Please draw the pale figure at the centre of the table's little shelf. The shelf is maple, and its medallion is an oval of 94 x 53 mm in a recess 0.9 mm deep. All sizes are from the shelf's centre.

A dark square stands on its point in the middle, 15 mm across its points along both axes. The figure surrounds it and should have four points that reach the oval on its axes. Dark pieces will be cut to fill whatever ground is left, so the outline is yours. Allow about 0.1 mm for glue.

There is no load beyond a small ornament set on top. The surface is scraped, stained and varnished as one, and lives in heated rooms. One goes into each table, 60 a year.

Between dark ground and a dark centre the figure needs a lighter wood, so I use cherry. It is laser-cut from 1 mm leaf, glued in proud and scraped down to 0.8 mm, just under the depth of the recess.

The four points stop 0.1 mm short of the oval on each axis. Their sides are hollowed by 5.5 mm, which makes a star instead of a plain lozenge. The long points narrow to about 13 degrees, so the grain must run along them. The short points lie across the grain, but at about 75 degrees they are blunt enough to handle.

I keep the star in one piece. The square hole in the middle is 15.2 mm across its points and leaves almost 13 mm of wood at its narrowest, so the leaf survives cutting and there are no joints between the points.

CAD program (CadQuery, mm):

```python
"""Shelf star."""

import cadquery as cq

VENEER = 0.8
GLUE = 0.1
SHELF_MEDALLION = (47, 26.5)
STAR_HOLLOW = 5.5
SHELF_DIAMOND = (7.5, 7.5)


def star(size, hollow=0.0):
    """Four points on the axes, joined by straight or hollow sides."""
    tips = [(size[0], 0), (0, size[1]), (-size[0], 0), (0, -size[1])]
    if not hollow:
        return cq.Workplane("XY").polyline(tips).close()
    shape = cq.Workplane("XY").moveTo(*tips[0])
    for tip in tips[1:] + tips[:1]:
        shape = shape.sagittaArc(tip, hollow)
    return shape.close()


shape = star([v - GLUE for v in SHELF_MEDALLION], STAR_HOLLOW)
less = star([v + GLUE for v in SHELF_DIAMOND])
thickness = VENEER

inlay = shape.extrude(thickness / 2, both=True).cut(
    less.extrude(thickness, both=True)
)

result = inlay
```
